An engine drives an alternator's rotor through a pack of thin steel discs. This part joins the discs to the rotor shaft and carries a cooling fan behind.

Datum: the face on which the discs lie; x runs toward the alternator.
- Discs: 6 mm thick together, on the −x side. Bore 120, eight M16 on a 216 mm circle. The bolts come from the disc side and reach 26 mm past the datum.
- Shaft: 90.09 mm diameter from x = −6.6 to a shoulder at x = 94.4. Its key is 25 × 14 × 90.
- Fan: lies on a face at x = 94.4, with six M10 on a 136 mm circle, 18 mm deep.
- Housing bore around it: 488 mm.

Torque is 2.4 kN m at 1,800 rpm, with peaks of three times that. No slip or fretting is allowed. Dry, warm air. 400 a year.

Peaks of 7.2 kN m decide the grip on the shaft. A key alone would hammer loose, so the bore is 90 and the hub is pressed on with 0.09 mm interference. At roughly 58 MPa over π × 90 × 97 mm, with friction of 0.12 and a 45 mm radius, the fit holds about 8.6 kN m. The key is the reserve.

That fit stretches the hub at about 100 MPa, hence ductile iron and not grey. A sand casting gives the flanged shape near size; faces, bore and pilot are turned, and the keyway is broached.

The flange is 260 across and 31 thick, so the M16 threads fit inside it. A pilot of 119.9 stands 7 mm forward and centres all the discs. Behind the flange a boss of 170 runs back to the fan, with M10 threads 26 deep. A 6 mm fillet joins the two.

The part in build123d (millimetres):

```python
"""Drive hub. The datum, the face on which the discs lie, is at x = -19.4 here."""

import math
from collections import namedtuple
from build123d import *

X, Y, Z = Vector(1, 0, 0), Vector(0, 1, 0), Vector(0, 0, 1)
CUT = Mode.SUBTRACT


def ring(radius, angles):
    """Places (y, z) on a circle about a shaft; 0 degrees is +y, 90 is +z."""
    return [(radius * math.cos(math.radians(a)), radius * math.sin(math.radians(a))) for a in angles]


def evenly(count, start=0):
    return [start + 360 * k / count for k in range(count)]


DISC_FLOOR = -25.4
DISC_T = 1.5
DISCS = 4
HUB_X, HUB_R, HUB_PILOT_R, HUB_BOSS_R, HUB_FLANGE_X = (DISC_FLOOR + DISCS * DISC_T, 75), 130, 60, 85, 12
HUB_BOLTS, HUB_CHAMFER, BLOWER_BOLTS, BLOWER_TAP = ring(108, evenly(8)), 1.5, ring(68, evenly(6)), 26
SPIGOT_PLAY = 0.05
Key = namedtuple("Key", "x length width height seat_d")
HUB_KEY = Key(25, 90, 25, 14, 90)
AXES = {"X": X, "Y": Y, "Z": Z}


def spot(axis, u, v, along):
    """A point from its place along an axis and the two other coordinates, in the order x, y, z."""
    return Vector(*{"X": (along, u, v), "Y": (u, along, v), "Z": (u, v, along)}[axis])


def bent_line(points, radii, closed=False):
    """Straights through the points, with an arc of the given radius in each corner."""
    points, corners, edges = [Vector(p) for p in points], [], []
    for k, (p, r) in enumerate(zip(points, radii)):
        if r and (closed or 0 < k < len(points) - 1):
            a, b = (points[k - 1] - p).normalized(), (points[(k + 1) % len(points)] - p).normalized()
            half = math.acos(a.dot(b)) / 2
            corners.append((p + a * (r / math.tan(half)), p + (a + b).normalized() * (r / math.sin(half) - r), p + b * (r / math.tan(half))))
        else:
            corners.append((p,))
    for corner, following in zip(corners, corners[1:] + [corners[0] if closed else None]):
        if len(corner) == 3:
            edges.append(Edge.make_three_point_arc(*corner))
        if following and (following[0] - corner[-1]).length > 1e-6:
            edges.append(Edge.make_line(corner[-1], following[0]))
    return Wire(edges)


def sketch(axis, outline, along):
    """A face square to the axis; each corner is (u, v) or (u, v, radius)."""
    return Face(bent_line([spot(axis, *c[:2], along) for c in outline], [c[2] if len(c) > 2 else 0 for c in outline], True))


def oblong(u0, u1, v0, v1, r=0):
    return [(u0, v0, r), (u1, v0, r), (u1, v1, r), (u0, v1, r)]


def prisms(axis, outlines, start, end, mode=Mode.ADD):
    extrude([sketch(axis, o, min(start, end)) for o in outlines], abs(end - start), AXES[axis], mode=mode)


def prism(axis, outline, start, end, mode=Mode.ADD):
    prisms(axis, [outline], start, end, mode)


def rounds(axis, places, d, start, end, mode=Mode.ADD):
    """Round bosses of diameter d along an axis."""
    faces = [Face(Wire.make_circle(d / 2, Plane(spot(axis, *p, min(start, end)), z_dir=AXES[axis]))) for p in places]
    extrude(faces, abs(end - start), AXES[axis], mode=mode)


def holes(axis, places, d, start, end):
    rounds(axis, places, d, start, end, CUT)


def turned(profile, at=(0, 0, 0), way=X, mode=Mode.ADD):
    """A body of revolution; each corner is (along, radius) or (along, radius, fillet)."""
    plane = Plane(at, z_dir=way)
    corners = [plane.from_local_coords((c[1], 0, c[0])) for c in profile]
    revolve(Face(bent_line(corners, [c[2] if len(c) > 2 else 0 for c in profile], True)), Axis(at, way), mode=mode)


def keyway_top(key):
    return key.seat_d / 2 + 0.4 * key.height + 0.3


def keyway(key, start, end):
    """The groove in a hub."""
    prism("X", oblong(-key.width / 2, key.width / 2, 0, keyway_top(key)), start, end, CUT)


def hub_outside():
    """From the discs' pilot over the flange to the face that takes the fan."""
    (x0, x1), pilot = HUB_X, HUB_PILOT_R - SPIGOT_PLAY
    return [(x0 - 7, pilot - 0.8), (x0 - 6.2, pilot), (x0, pilot), (x0, HUB_R - 1), (x0 + 1, HUB_R), (HUB_FLANGE_X, HUB_R),
            (HUB_FLANGE_X, HUB_BOSS_R, 6), (x1 - 1, HUB_BOSS_R), (x1, HUB_BOSS_R - 1)]


x0, x1, bore = hub_outside()[0][0], HUB_X[1], HUB_KEY.seat_d / 2
with BuildPart() as hub:
    turned([*hub_outside(), (x1, bore + HUB_CHAMFER), (x1 - HUB_CHAMFER, bore), (x0, bore)])
    keyway(HUB_KEY, x0, x1)
    holes("X", HUB_BOLTS, 16, HUB_X[0], HUB_FLANGE_X)
    holes("X", BLOWER_BOLTS, 10, x1 - BLOWER_TAP, x1)

result = hub.part
```
